The elbow of a heavy robot arm turns on a steel pin. Everything on the pin is pulled tight against a shoulder from one end, and this part passes the pull on.

- It presses on the inner ring of a taper roller bearing 33014, 70 x 110 x 31 mm, at the rollers' small end. The bore is 70 mm, and bearing tables allow a shoulder of about 78 mm outside there. It must not touch the cage, the rollers or the outer ring.
- The pin's end lies 1 mm below that face and has a central M16 thread, 28 mm deep.
- A class 12.9 screw, 45 mm long, pulls with 125 kN. Its head is 24 mm across and 16 mm high.
- A cap closes over it: the space is 94 mm across and 39 mm deep from the ring's face, screw head included.
- Greased, out of sight, twelve a year.

This is a thick washer, and bending decides it. The screw pulls at its middle while the bearing ring holds it up at about 36 mm radius.

Across a diameter the moment is 125 kN × (36 − 10.5) mm / π = 1.0 kN m. A disc 76 mm across with a 17.5 mm hole, 20 mm thick, sees 260 MPa there. C45 carries that. At 15 mm the stress would pass 450 MPa and the disc would dish.

The cage sets the diameter. A disc of 84 mm would see only 230 MPa, but it would stand 3 mm all round past the shoulder that the bearing allows, and could rub on the cage. The hole lets the disc sit 0.75 mm off centre, so it is 76 mm across: its edge then lies at most 38.75 mm from the axis, inside the shoulder's 39 mm. The rounded corner of the ring's bore, about 1.5 mm, leaves the disc a seat only 1.5 mm wide: 125 kN on 350 mm² is 360 MPa, which C45 bears. Off centre, half that width is lost on one side, so the disc is held central while the screw is tightened. The 78 mm limit is still to be checked in the bearing maker's table before the disc is made. With the screw head the stack is 36 mm high, so it fits under the cap with 3 mm to spare. The screw keeps 24 mm in the pin's thread.

Disc and hole are laser-cut from plate, tumbled and blackened. Neither needs a fit, because the plate only presses.

CAD program (FreeCAD, mm):

```python
"""Elbow end plate."""

import FreeCAD as App
import Part
from FreeCAD import Vector

CLEAR = {3: 3.4, 4: 4.5, 6: 6.6, 8: 9, 10: 11, 12: 13.5, 14: 16, 16: 17.5, 20: 22, 24: 26}
PLATE = 20
ELBOW_END_PLATE = 76  # stays within the bearing's 78 mm shoulder, even off centre on its screw

plate = Part.makeCylinder(ELBOW_END_PLATE / 2, PLATE)
hole = Part.makeCylinder(CLEAR[16] / 2, PLATE + 2, Vector(0, 0, -1))

result = plate.cut(hole)
Part.show(result)
```
